We need the hangers between a swing bench and its springs: four to a swing, 80,000 a year, all alike.

At the top, two hangers share one spring hook of 8 mm wire, 20.8 mm across inside. They lie side by side on it, one leaning 11 degrees forward and the other 15 degrees back. At the bottom, each is held by an M8 bolt on the outer side of an armrest: the front one directly against it, the rear one against a 1.6 mm washer that keeps the two in parallel planes. From the hook's wire to the bolt is 814 mm, centre to centre.

A hanger carries 658 N with the sitters well back and about 1,115 N when they lean forward, and must take half as much again. If they lean further still, the rear one has to push a little, so it can't be slack. Rain reaches every part of it.

Since it may have to push, the hanger is a tube and not a chain or cable: S235, 16 × 0.8, with both ends pressed flat to 1.6 mm and pierced 9 mm. One hole size fits bolt and hook alike. The hook bears at the top of its hole, so the holes are 813.6 mm apart to give 814 from wire to bolt.

The flats' length comes from the neighbour on the same hook. They are 75 mm long, and end 61 mm from the hole. There the two hangers have spread 2 × 61 × sin 13 = 27 mm, more than the flats' width of nearly 25, so the thicker tubes never meet.

Beyond each hole 9.5 mm of metal remains, which fits inside the hook. At 1.5 × 1,115 = 1,672 N the net section of 15.7 × 1.6 mm sees 67 MPa in plain tension. Bending from the side-by-side offset comes on top and should be tested. The rod is powder coated.

The model, in CadQuery:

```python
"""Hanger rod."""

from math import pi
import cadquery as cq

M8_HOLE = 9
ROD_TUBE = (16, 0.8)
EYE = 14  # from a flattened end to its hole
ROD_FLAT = 75
WIRE = 8
ROD_SPAN = 814
ROD_PATH = [-EYE, ROD_SPAN - (M8_HOLE - WIRE) / 2 + 0.1 + EYE]


def slot(plane, width, height):
    """Slot outline, centred on the workplane and long in its x direction."""
    r = height / 2
    a = width / 2 - r
    return (
        plane.moveTo(-a, -r)
        .lineTo(a, -r)
        .threePointArc((a + r, 0), (a, r))
        .lineTo(-a, r)
        .threePointArc((-a - r, 0), (-a, -r))
        .close()
    )


d, wall = ROD_TUBE
wide, taper = pi * (d - wall) / 2 + wall, 1.2 * d
bottom, top = ROD_PATH
first, last = bottom + ROD_FLAT + taper, top - ROD_FLAT - taper


def transition(end, start, inset):
    """Loft from the flattened section to the round one."""
    return (
        slot(
            end.workplane(offset=start),
            wide - 2 * inset,
            max(2 * (wall - inset), 0.1),
        )
        .workplane(offset=ROD_FLAT + taper - start)
        .circle(d / 2 - inset)
        .loft()
    )


result = (
    cq.Workplane("XY", origin=(0, 0, first))
    .circle(d / 2)
    .circle(d / 2 - wall)
    .extrude(last - first)
)

for z, inward in ((bottom, 1), (top, -1)):
    plane = cq.Plane(origin=(0, 0, z), xDir=(0, -inward, 0), normal=(0, 0, inward))
    flattened = slot(cq.Workplane(plane), wide, 2 * wall).extrude(ROD_FLAT)
    outer = transition(cq.Workplane(plane), ROD_FLAT, 0)
    inner = transition(cq.Workplane(plane), ROD_FLAT + 0.1, wall)
    eye = (
        cq.Workplane("YZ", origin=(0, 0, z + inward * EYE))
        .circle(M8_HOLE / 2)
        .extrude(d / 2, both=True)
    )
    result = result.union(flattened).union(outer).cut(inner).cut(eye)
```
